Our hand-held pipette charges in a stand that carries it by a shoulder 34 mm wide and feeds 5 V from below, at two points 35 mm apart. Please design the contact on the pipette's side. There are two per pipette, so 20,000 a year.

Measure from the pipette's axis and the top face of its head board. The contact joins the board electrically on that face, whose edge is 12.8 mm from the axis. From there it runs outwards through a channel 1.2 mm wide and 1.2 mm deep, with its floor level with the board and the cap closing it above. The channel's floor ends about 16 mm out, the shoulder's rim at 17 mm. Inboard, a screw boss begins 9.6 mm from the axis.

If the pipette is set down askew, all its 115 g (1.1 N) can land on one contact. Gloved hands brush past it, and it is wiped with 70% ethanol.

The contact has to carry current from the stand to the board and survive a careless landing. It is a cold-headed brass pin, because brass solders well and heading forms head and shank without cutting. Gold plating keeps the touching face from tarnishing.

The shank is 1.2 mm across and fills the channel. At 6.6 mm long it ends 10.4 mm from the axis, so 2.4 mm lies on the board for solder and the screw boss stays clear.

The head is 2.1 mm across, too wide for the channel, so a push from outside stops at the rim and not at the solder joint. It reaches from 17 to 18.7 mm. Its first 0.8 mm is straight, which puts a plain cylinder over the stand's contact at 17.5 mm. The outer edge is rounded by 0.9 mm so that gloves do not catch.

The 1.1 N pushes up 0.5 mm beyond the cap's rim, so the shank sees 0.55 N mm / 0.17 mm³ = 3 MPa, which is little for brass.

CAD program (build123d, mm):

```python
"""Contact, drawn upright: +Z points outwards from the pipette.

The origin is the centre of the head's inner face, 17 mm from the pipette's axis and 0.6 mm above the head board's top face.
"""

from math import radians, tan
from build123d import *

CONTACT_HEAD, CONTACT_D, CONTACT_L = 2.1, 1.2, 6.6
ON_END = (Align.CENTER, Align.CENTER, Align.MIN)


def stand(solid, plane, places, length, mode):
    add([plane.location * Pos(*place) * Rot(180 * (length < 0), 0, 0) * solid for place in places], mode=mode)


def pin(plane, places, d, length, taper=0, mode=Mode.ADD):
    """Round bosses or holes that stand on the plane and narrow by taper."""
    less = abs(length) * tan(radians(taper))
    stand(Solid.make_cone(d / 2, d / 2 - less, abs(length)) if taper else Solid.make_cylinder(d / 2, abs(length)), plane, places, length, mode)


with BuildPart() as contact:
    Cylinder(CONTACT_HEAD / 2, 1.7, align=ON_END)
    fillet(contact.edges().sort_by(Axis.Z)[-1], 0.9)
    pin(Plane.XY, [(0, 0)], CONTACT_D, -CONTACT_L)

result = contact.part
```
